A camera head turns by running its motor pinion round a gear that stands still. The pinion has 24 teeth of module 1, 8 mm wide and starting level with the hub's end face, on an axis 48 mm from the head's. The hub is 70 mm across, with four M4 threads on a 59 mm circle and a 47 mm bore; the outer ring of the upper bearing lies 2 mm down that bore and must be kept there. The bearing's inner ring, 32 mm across, and a 30 mm spindle turn in the middle. A magnetic code ring, 38 mm inside and 50 mm outside, is glued on top. Peak torque is 9 N m; 50 a year, in a sealed housing.

A 48 mm centre distance with 24 teeth of module 1 leaves 72 teeth for this gear, a 3:1 step.

At 9 N m the teeth carry 9 / 0.036 = 250 N. Over 8 mm of width that is about 73 MPa at the root, so plain C45 does without hardening.

The gear also does the bearing retainer's job. A spigot of 46.96 mm, 2 mm long, centres it in the hub's bore and ends on the bearing's outer ring. The 38 mm bore keeps clear of the turning inner ring and matches the code ring. Four 4.5 mm holes on the 59 mm circle leave 3 mm of metal below the tooth roots, and the screw heads pass the code ring by 1 mm.

Spigot, bore and blank are turned, then the teeth are hobbed.

The model, in CadQuery:

```python
"""Pan gear. Stands still on the hub; its spigot holds the bearings down."""

import math
import cadquery as cq

SIDES = (-1, 1)  # left, right
CLEAR = {3: 3.4, 4: 4.5, 5: 5.5, 6: 6.6, 8: 9, 10: 11, 12: 13.5, 16: 17.5}  # clearance holes, ISO 273
BACKLASH = 0.06
PAN_HUB_BOLTS = 59
PAN_TEETH = (24, 72)
HEAD_GEAR_W = 8


def tooth_gaps(module, teeth, low, high):
    """What the hob takes from a blank: 20 degree involute gaps, with a tooth on +x."""
    pitch_r, pressure = module * teeth / 2, math.radians(20)
    base, root, tip = pitch_r * math.cos(pressure), pitch_r - 1.25 * module, pitch_r + 1.1 * module

    def flank(r, side):
        roll = math.acos(min(base / r, 1))
        angle = (math.pi / 2 + BACKLASH) / teeth + (math.tan(roll) - roll) - (math.tan(pressure) - pressure)
        return r * math.cos(angle), side * r * math.sin(angle)

    foot = max(base, root + 0.1 * module)
    left, right = SIDES
    gap = (
        cq.Workplane("XY", origin=(0, 0, low))
        .moveTo(*flank(foot, left))
        .threePointArc(flank(pitch_r, left), flank(tip, left))
        .lineTo(tip + module, 0)
        .lineTo(*flank(tip, right))
        .threePointArc(flank(pitch_r, right), flank(foot, right))
        .lineTo(*flank(root, right))
        .lineTo(*flank(root, left))
        .close()
        .extrude(high - low)
    )
    gaps = [gap.val().rotate(cq.Vector(0, 0, 0), cq.Vector(0, 0, 1), 360 * (k + 0.5) / teeth) for k in range(teeth)]
    return cq.Workplane(obj=cq.Compound.makeCompound(gaps))


def tip_d(module, teeth):
    return module * (teeth + 2)


spigot = cq.Workplane("XY").circle(46.96 / 2).extrude(-2).faces("<Z").edges().chamfer(0.3)

gear = (
    cq.Workplane("XY")
    .circle(tip_d(1, PAN_TEETH[1]) / 2)
    .extrude(HEAD_GEAR_W)
    .edges("%CIRCLE")
    .chamfer(0.3)
    .union(spigot)
    .faces(">Z")
    .workplane(origin=(0, 0, 0))
    .hole(38)
    .edges("%CIRCLE")
    .edges(cq.selectors.RadiusNthSelector(0))
    .chamfer(0.3)
)
gear = gear.cut(tooth_gaps(1, PAN_TEETH[1], 0, HEAD_GEAR_W))

result = (
    gear.faces(">Z")
    .workplane(origin=(0, 0, 0))
    .polarArray(PAN_HUB_BOLTS / 2, 45, 360, 4)
    .hole(CLEAR[4])
)
```
